Behind each leg of a walking toy, between the leg and the body wall, the motor shaft has some bare length. A part is wanted there that joins the leg and gives it more grip on the shaft.
- Shaft: plastic, 5.4 mm round with two flats, 3.7 across. Torque at stall 40 N mm.
- The leg is 3 mm thick with a round hub of 12 mm. It has the same shaft hole and turns with the shaft.
- From the fixed body wall to the leg's inner face there is 2.9 mm. A short shaft and thick sheet can bring this down to 2.3 mm. The part must not rub on the wall.
- It is pushed on by hand, once, by a pupil.
- Quantity: 4,000 a year, two to a toy. Dry indoor use.

The gap decides the thickness. A 3 mm sheet doesn't fit in 2.9 mm, while 2 mm leaves 0.9 as a rule and, after its own tolerance and the glue lines, still about 0.1 with a short shaft and thick sheet. So this is a disc of 2 mm MDF, cut by laser.

Its hole repeats the shaft's section, 0.05 mm under size, and pushes on without play. Glued to the leg, it raises the length on the flats from 3 to 5 mm. At stall the edge pressure falls from 5.2 to 3 x 40/(2 x 1.97² x 5) = 3.1 MPa, where 1.97 mm is half the width of a flat.

The outside is 12 mm, like the leg's hub, so the two are easy to centre for gluing. A round edge doesn't show how the flats lie, so the pair is pushed onto the shaft while the glue is still wet, and the shaft lines up the two holes. Beside the flats 4.2 mm of material remains.

The model, in build123d:

```python
"""Hub spacer."""

from build123d import *

GRIP = 0.05  # hand push fit: at the narrow side of the cut's taper the shaft hole is this much under size
HUB_D = 12
SHAFT_D = 5.4
SHAFT_FLATS = 3.7
SPACER_T = 2  # runs 0.9 clear of the body wall, and about 0.1 with a short shaft, thick sheet, its own tolerance and the glue lines


def double_flat(grip=0.0):
    """Section of the TT output shaft: 5.4 round, 3.7 across the flats. A hub's hole is smaller by its grip."""
    with BuildSketch() as section:
        Circle((SHAFT_D - grip) / 2)
        Rectangle(SHAFT_FLATS - grip, 2 * SHAFT_D, mode=Mode.INTERSECT)
    return section.sketch


with BuildPart() as spacer:
    with BuildSketch():
        Circle(HUB_D / 2)
        add(double_flat(GRIP), mode=Mode.SUBTRACT)
    extrude(amount=SPACER_T)

result = spacer.part
```
